- Job: gives a driven wheel its grip on smooth, often wet hospital floors.
- Wheel: aluminium rim, 122 diameter and 45 wide, plain outside. The axle runs 85 above the floor.
- Load 360 N, up to 470 N on a hump. Drive torque 17 N m at peak, both ways. Speed 0.68 m/s.
- Room, from the rim's inboard edge: a duct 3 inboard; the bodywork's outer face 46 outboard. The sheet there is 1.5 thick and has an arch with its top 93 above the axle. The wheel rises by 8.
- Quantity: 400 a year.

The axle height sets the outside at 170 mm, which leaves 24 mm of rubber on the rim. The tyre is of polyurethane rubber, 93 Shore A, cast directly onto the wheel, which stands in the mould as an insert. The peak torque is 280 N at the rim, spread over 17,000 mm² of bond, so no ribs or grooves are needed to hold it.

Both shoulders are rounded by 8 mm. On the outboard side this matters: the tyre reaches into the plane of the bodywork, and with the wheel up by 8 mm a square shoulder would touch the arch.

Each shoulder has 48 notches, 3 mm wide, 3 deep and 15 long, through which water can escape. They leave a plain band 15 mm wide in the middle. The mould parts there, and as the notches open to the sides, both halves draw straight off along the axle.

The part in CadQuery (millimetres):

```python
"""Tyre."""

import cadquery as cq

TYRE_D = 170
TYRE_W = 45
TYRE_R = 8
TREAD_NOTCHES, NOTCH_W, NOTCH_DEPTH, NOTCH_L = 48, 3, 3, 15  # in each shoulder
RIM_D = 122

notches = (
    cq.Workplane("XY")
    .polarArray(TYRE_D / 2, 180 / TREAD_NOTCHES, 360, TREAD_NOTCHES)
    .rect(2 * NOTCH_DEPTH, NOTCH_W)
    .extrude(NOTCH_L)
)

tyre = (
    cq.Workplane("XY")
    .circle(TYRE_D / 2)
    .extrude(TYRE_W)
    .edges("%CIRCLE")
    .fillet(TYRE_R)
    .cut(notches)
    .cut(notches.translate((0, 0, TYRE_W - NOTCH_L)))
    .faces(">Z")
    .workplane(origin=(0, 0, TYRE_W))
    .hole(RIM_D)
)

result = tyre
```
